Design the body that carries two air valves between a gripper and its arm plate, and leads air to them without hoses. x points to the connection box, z up from the underside.

- Valves, 15 wide, 16 high, screw heads 2.5 more: supply ports at x 19.8 and 4.3, y 12.4; outlets at y 5.4, leading straight down into the gripper; bodies from y 20.4 to −23.6. M2.5 screws at (+4.5, +5) and (−4.5, −11) from each supply port.
- Below: M5 screws reaching 6.7 up, radius 28, 80/200/320°; dowels 4, radius 28, 100° and −70°.
- Above: plate with M5 threads at radius 47, 45° and every 90°; dowels 4, radius 46, 90° and −75°.
- Box: on radius 53.5, M4 at y ±24.2, z 12 and 23. Air nipple 7, y 12.4, z 21.8, shoulder at x 50.5. Wires: 8 mm hole, y −4, z 22.
- Exhaust through an M5 silencer at the back.
- 8 bar, light, 400 yearly.

Nearly every face carries a port, thread or dowel, so I mill the body from a 6061 block, from above and below, and drill it from front and back.

The valves stand in a pocket with a 10 mm floor. With their screw heads they reach 28.5, so a height of 30 closes over them. The floor also gives the M5 screws from below their full 6.7 mm of thread.

Supply air comes in at the nipple, drops down a riser in the front wall and runs along a gallery at height 3.8, under both supply ports. The outlets pass the gallery with 3.6 mm of metal between. M5 grub screws shut the open ends of riser and gallery.

The pocket collects the exhaust, and the silencer at the back is sunk into the wall. The body is 100 across, with lobes to radius 53.5 that put metal round the upper screws. The underside tapers at 33° to save mass, except at the front, where a full-height boss backs the box.

The model, in CadQuery:

```python
"""Adapter."""

from math import asin, cos, degrees, hypot, radians, sin, sqrt, tan
import cadquery as cq

PITCH = {2: 0.4, 2.5: 0.45, 3: 0.5, 4: 0.7, 5: 0.8, 6: 1}
TAP_DRILL = {2: 1.6, 2.5: 2.05, 3: 2.5, 4: 3.3, 5: 4.2, 6: 5}
CLEARANCE = {2: 2.2, 2.5: 2.8, 3: 3.4, 4: 4.5, 5: 5.5, 6: 6.6}
RUN_OUT = 1.6  # pitches of drilled hole beyond a blind thread
AIR_D = 2.5  # air passages
PORT_SEAT_D = 5
SEAT_DEEP = 0.75
PLUG_L = 5
PLUG_THREAD = 6.4
DOWEL_PRESS_D = 3.98
DOWEL_R = 28
DOWEL_ANGLES = (80, -90)
MOUTH = 0.3
FLATS = (60, 180, 300)
GRIPPER_TURN, BOX_TURN = -90, -110
HOUSING_Z = 38.5
MOUNT_R = 28
DOWEL_HOLE = 7
COVER_T = 4.5
NECK_Z, NECK_H = HOUSING_Z + COVER_T, 20
ADAPTER_Z, ADAPTER_D, ADAPTER_H = NECK_Z + NECK_H, 100, 30
LOBE_R, LOBE_W, LOBE_ROUND, LOBE_BLEND = 53.5, 79.4, 6, 4.5
FOOT_R, FOOT_BEVEL, FOOT_ANGLE, TAPER = 41, 1.4, 30, 33
BOSS_ANGLE, BOSS_ROUND, BOSS_BLEND = 39.5, 2.5, 3
FLANGE_SCREW_R = 47
FLANGE_SCREW_ANGLES = (45, 135, 225, 315)
FLANGE_SINK_D = 10
FLANGE_SINK_Z = 21
ROOM_R, ROOM_FRONT, ROOM_FLOOR, ROOM_CORNER = 40, 36, 10, 8.5
AIR_Y, GALLERY_Z, GALLERY_SPOT_D, GALLERY_SPOT_X = 12.4, 3.8, 5.5, 51.2
RISER_X, PIPE_Z = 40.5, 21.8
WIRE_Y, WIRE_Z, WIRE_HOLE_D = -4, 22, 8
SILENCER_Z, SILENCER_SINK_D, SILENCER_X = 22, 12.5, 48.2  # sunk, with room for a socket
FLANGE_DOWEL_R, FLANGE_DOWEL_ANGLES = 46, (90, -75)  # uneven, so the unit fits its flange plate one way only
BOX_SPOT_D, BOX_SPOT_X, BOX_THREAD = 5, 46.3, 7.4
VALVE_X = (19.8, 4.3)  # the front one, shut at rest, opens the jaws; the rear one, open at rest, closes them
VALVE_OUTLET = 7
VALVE_SCREWS = ((-5, 4.5), (11, -4.5))
VALVE_THREAD = 5.5
BOX_Z = 80.5
BOX_SCREW_Y = 24.2
BOX_SCREW_Z = 5.5
PIPE_X = 50.5
PIPE_PLAY = 0.3
PIPE_NECK_D, PIPE_NECK_L, NIPPLE_D, NIPPLE_L, PIPE_BORE_D = 9, 3, 7, 5.5, 3
STUD_THREAD = 6
FAR = 120  # longer than any piece


def polar(r, angle):
    return r * cos(radians(angle)), r * sin(radians(angle))


def turned(point, angle):
    c, s = polar(1, angle)
    return point[0] * c - point[1] * s, point[0] * s + point[1] * c


def under(points):
    """The points in the axes of the YX plane, whose z points down."""
    return [(y, x) for x, y in points]


def valve_spot(valve_x, x, y=0):
    """A point of a valve's foot, in the adapter."""
    return valve_x + y, AIR_Y - x


MOUNTS = [polar(MOUNT_R, a) for a in FLATS]
DOWELS = [polar(DOWEL_R, a) for a in DOWEL_ANGLES]
ADAPTER_MOUNTS = [turned(p, GRIPPER_TURN - BOX_TURN) for p in MOUNTS]
ADAPTER_DOWELS = [turned(p, GRIPPER_TURN - BOX_TURN) for p in DOWELS]
FLANGE_SCREWS = [polar(FLANGE_SCREW_R, a) for a in FLANGE_SCREW_ANGLES]
FLANGE_DOWELS = [polar(FLANGE_DOWEL_R, a) for a in FLANGE_DOWEL_ANGLES]
BOX_SCREWS = [(y, z) for y in (BOX_SCREW_Y, -BOX_SCREW_Y) for z in (BOX_SCREW_Z, -BOX_SCREW_Z)]
VALVE_HOLES = [valve_spot(v, *p) for v in VALVE_X for p in VALVE_SCREWS]
VALVE_INLETS = [valve_spot(v, 0) for v in VALVE_X]
VALVE_OUTLETS = [valve_spot(v, VALVE_OUTLET) for v in VALVE_X]


def drilled_depth(d, deep):
    return deep + RUN_OUT * PITCH[d]


def at_radius(r):
    """Picks the upright edges at that distance from the axis."""
    return lambda e: abs(hypot(e.Center().x, e.Center().y) - r) < 0.01


def adapter_block():
    """The adapter's outline at full height."""
    r, y = ADAPTER_D / 2, LOBE_W / 2
    lobe_x, round_x = sqrt(LOBE_R**2 - y**2), sqrt(r**2 - y**2)
    return (
        cq.Workplane("XY")
        .moveTo(lobe_x, -y)
        .threePointArc((LOBE_R, 0), (lobe_x, y))
        .lineTo(round_x, y)
        .threePointArc((0, r), (-round_x, y))
        .lineTo(-lobe_x, y)
        .threePointArc((-LOBE_R, 0), (-lobe_x, -y))
        .lineTo(-round_x, -y)
        .threePointArc((0, -r), (round_x, -y))
        .close()
        .extrude(ADAPTER_H)
        .edges("|Z").filter(at_radius(LOBE_R)).fillet(LOBE_ROUND)
        .edges("|Z").filter(at_radius(r)).fillet(LOBE_BLEND)
    )


def boss(height, grow=0):
    """The boss in front, from z = 0, with its sides moved outward by grow."""
    r = LOBE_R + grow
    x, y = polar(r, BOSS_ANGLE + degrees(asin(grow / r)))
    return (
        cq.Workplane("XY")
        .moveTo(-grow / sin(radians(BOSS_ANGLE)), 0)
        .lineTo(x, -y)
        .threePointArc((r, 0), (x, y))
        .close()
        .extrude(height)
        .edges("|Z").edges(">X").fillet(BOSS_ROUND + grow)
    )


def room():
    y = sqrt(ROOM_R**2 - ROOM_FRONT**2)
    return (
        cq.Workplane("XY", origin=(0, 0, ROOM_FLOOR))
        .moveTo(ROOM_FRONT, -y)
        .lineTo(ROOM_FRONT, y)
        .threePointArc((-ROOM_R, 0), (ROOM_FRONT, -y))
        .close()
        .extrude(ADAPTER_H)
        .edges("|Z").fillet(ROOM_CORNER)
    )


def cone_r(z):
    """The radius of the adapter's cone at that height."""
    return FOOT_R + z * tan(radians(TAPER))


def on_cone(e):
    """Picks the edges where the boss meets the cone."""
    x, y, z = e.positionAt(0.5).toTuple()
    return 0 < z < ADAPTER_H - 1 and x > 0 and abs(hypot(x, y) - cone_r(z)) < 0.01


def adapter_skin():
    low, height = -2 * BOSS_BLEND, ADAPTER_H + 2 * BOSS_BLEND
    cone = cq.Solid.makeCone(cone_r(low), cone_r(ADAPTER_H), height, cq.Vector(0, 0, low))
    return (
        cq.Workplane(obj=cone)
        .rotate((0, 0, 0), (0, 0, 1), 180)
        .union(boss(height).translate((0, 0, low)))
        .edges().filter(on_cone).fillet(BOSS_BLEND)
        .intersect(adapter_block())
        .cut(foot_bevel())
    )


def foot_bevel():
    """What the shallow bevel round the adapter's foot takes away."""
    wide = 2 * FOOT_BEVEL
    high = wide * tan(radians(FOOT_ANGLE))
    grow = wide - FOOT_BEVEL
    outline = (
        cq.Workplane("XY")
        .circle(FOOT_R + grow)
        .extrude(high)
        .union(boss(high, grow))
        .edges("|Z").filter(at_radius(FOOT_R + grow)).filter(lambda e: abs(e.Center().y) > 1)
        .fillet(BOSS_BLEND - grow)
        .faces("<Z").wires()
    )
    foot = (
        outline.toPending()
        .extrude(high, combine=False, clean=False)
        .faces("<Z").edges().chamfer(high - 0.01, wide)  # high up the side, wide across the sole
    )
    return cq.Workplane("XY").circle(FAR).extrude(high - 0.1).cut(foot)


sole = cq.Workplane("YX")
floor = cq.Workplane("XY", origin=(0, 0, ROOM_FLOOR))
top = cq.Workplane("XY", origin=(0, 0, ADAPTER_H))

adapter = (
    adapter_skin()
    .cut(room())
    .copyWorkplane(sole).pushPoints(under(FLANGE_SCREWS))
    .cboreHole(CLEARANCE[5], FLANGE_SINK_D, FLANGE_SINK_Z)
    .copyWorkplane(top).pushPoints(ADAPTER_MOUNTS)
    .hole(5)  # M5
    .copyWorkplane(sole).pushPoints(under(ADAPTER_DOWELS))
    .cskHole(DOWEL_PRESS_D, DOWEL_PRESS_D + 2 * MOUTH, 90, DOWEL_HOLE)
    .copyWorkplane(top).pushPoints(FLANGE_DOWELS)
    .cskHole(DOWEL_PRESS_D, DOWEL_PRESS_D + 2 * MOUTH, 90, DOWEL_HOLE)
)

# supply: seat of the air pipe, riser, gallery, and the ports and screws of both valves
pipe = cq.Workplane("YZ", origin=(PIPE_X, AIR_Y, PIPE_Z))
riser = cq.Workplane("XY", origin=(RISER_X, AIR_Y, ADAPTER_H))
gallery = cq.Workplane("YZ", origin=(GALLERY_SPOT_X, AIR_Y, GALLERY_Z))
adapter = (
    adapter
    .copyWorkplane(pipe).circle(PIPE_NECK_D / 2 + PIPE_PLAY).cutBlind(PIPE_NECK_L)
    .copyWorkplane(pipe).cskHole(NIPPLE_D, NIPPLE_D + 2 * MOUTH, 90, NIPPLE_L + 1)
    .copyWorkplane(pipe).hole(PIPE_BORE_D, PIPE_X - RISER_X)
    .copyWorkplane(riser).cboreHole(TAP_DRILL[5], 5, PLUG_THREAD, ADAPTER_H - GALLERY_Z - 1)
    .copyWorkplane(gallery).circle(GALLERY_SPOT_D / 2).cutBlind(PLUG_L)
    .copyWorkplane(gallery)
    .cboreHole(TAP_DRILL[5], 5, PLUG_THREAD, GALLERY_SPOT_X - VALVE_X[1] + AIR_D / 2)
    .copyWorkplane(floor).pushPoints(VALVE_INLETS)
    .cboreHole(AIR_D, PORT_SEAT_D, SEAT_DEEP, ROOM_FLOOR - GALLERY_Z)
    .copyWorkplane(floor).pushPoints(VALVE_OUTLETS)
    .cboreHole(AIR_D, PORT_SEAT_D, SEAT_DEEP, ROOM_FLOOR)
    .copyWorkplane(floor).pushPoints(VALVE_HOLES)
    .cboreHole(TAP_DRILL[2.5], 2.5, VALVE_THREAD, drilled_depth(2.5, VALVE_THREAD))
)

# exhaust at the back; wires and box screws in front
silencer = cq.Workplane("ZY", origin=(-SILENCER_X, 0, SILENCER_Z))
wires = cq.Workplane("YZ", origin=(LOBE_R, WIRE_Y, WIRE_Z))
box = cq.Workplane("YZ", origin=(BOX_SPOT_X, 0, BOX_Z - ADAPTER_Z))
adapter = (
    adapter
    .copyWorkplane(silencer).circle(SILENCER_SINK_D / 2).cutBlind(LOBE_R - SILENCER_X)
    .copyWorkplane(silencer).cboreHole(TAP_DRILL[5], 5, STUD_THREAD, SILENCER_X - ROOM_R + 1)
    .copyWorkplane(wires).hole(WIRE_HOLE_D, LOBE_R - ROOM_FRONT)
    .copyWorkplane(box).pushPoints(BOX_SCREWS).circle(BOX_SPOT_D / 2).cutBlind(PLUG_L)
    .copyWorkplane(box).pushPoints(BOX_SCREWS)
    .cboreHole(TAP_DRILL[4], 4, BOX_THREAD, drilled_depth(4, BOX_THREAD))
)

result = adapter
```
